A trailer jack's leg is locked at the chosen height by a cross pin, which the user pulls and refits by hand. It passes through two square tubes, one inside the other: 57.15 and 50.8 mm outside, both with 2.9 mm walls that yield at 355 MPa. Their holes will be drilled to suit your pin.

Measure along the pin from the tubes' centre. In front, a split ring of 2.2 mm wire for the finger needs its hole about 54 mm out. Behind, a spring clip of 2.5 mm wire goes through the pin about 40 mm out. With the jack drawn in, a 63.5 mm square tube comes down to 9 mm above the pin's axis.

The load is 35.6 kN, passed from the outer tube to the inner one at both sides. Mud, rain and salt are normal. 20,000 are needed a year.

The tubes' walls set the diameter, not the pin's own strength. The pin is 15.9 mm, so 35.6 kN presses on two 2.9 mm walls with 386 MPa. That is 9% above their yield, and at full load the holes' edges can dent slightly. They still hold: round a pin, a wall bears about 1.5 times its yield, here 532 MPa or 49 kN. To stay below 355 MPa the pin would need 17.3 mm, which leaves less than 0.4 mm to the tube above; at 15.9 mm it clears that tube by 1 mm. The ring serves as its stop and handle, so the pin needs no head.

In double shear the pin sees only 90 MPa. It is boron steel, hardened so that the wall edges don't mark it and make it stick, then zinc plated.

It runs from 60 mm in front to 47 mm behind. The header cuts it off and forms a 1.5 mm chamfer on both ends, which helps it find the second tube's hole. While it is still soft it gets a 5 mm hole for the ring and a 3 mm hole for the clip.

The part in FreeCAD (millimetres):

```python
"""Leg pin."""

import FreeCAD as App
import Part
from FreeCAD import Vector

PIN_D, PIN_FRONT, PIN_CHAMFER = 15.9, -60, 1.5
RING_Y = -54
RING_HOLE = 5
PIN_BACK, CLIP_Y, CLIP_HOLE = 47, 40, 3

pin = Part.makeCylinder(PIN_D / 2, PIN_BACK - PIN_FRONT, Vector(0, 0, PIN_FRONT))
rims = [e for e in pin.Edges if isinstance(e.Curve, Part.Circle)]
pin = pin.makeChamfer(PIN_CHAMFER, rims)
for z, d in ((RING_Y, RING_HOLE), (CLIP_Y, CLIP_HOLE)):
    for direction in (Vector(1, 0, 0), Vector(-1, 0, 0)):
        pin = pin.cut(Part.makeCylinder(d / 2, PIN_D, Vector(0, 0, z), direction))

result = pin
Part.show(result)
```
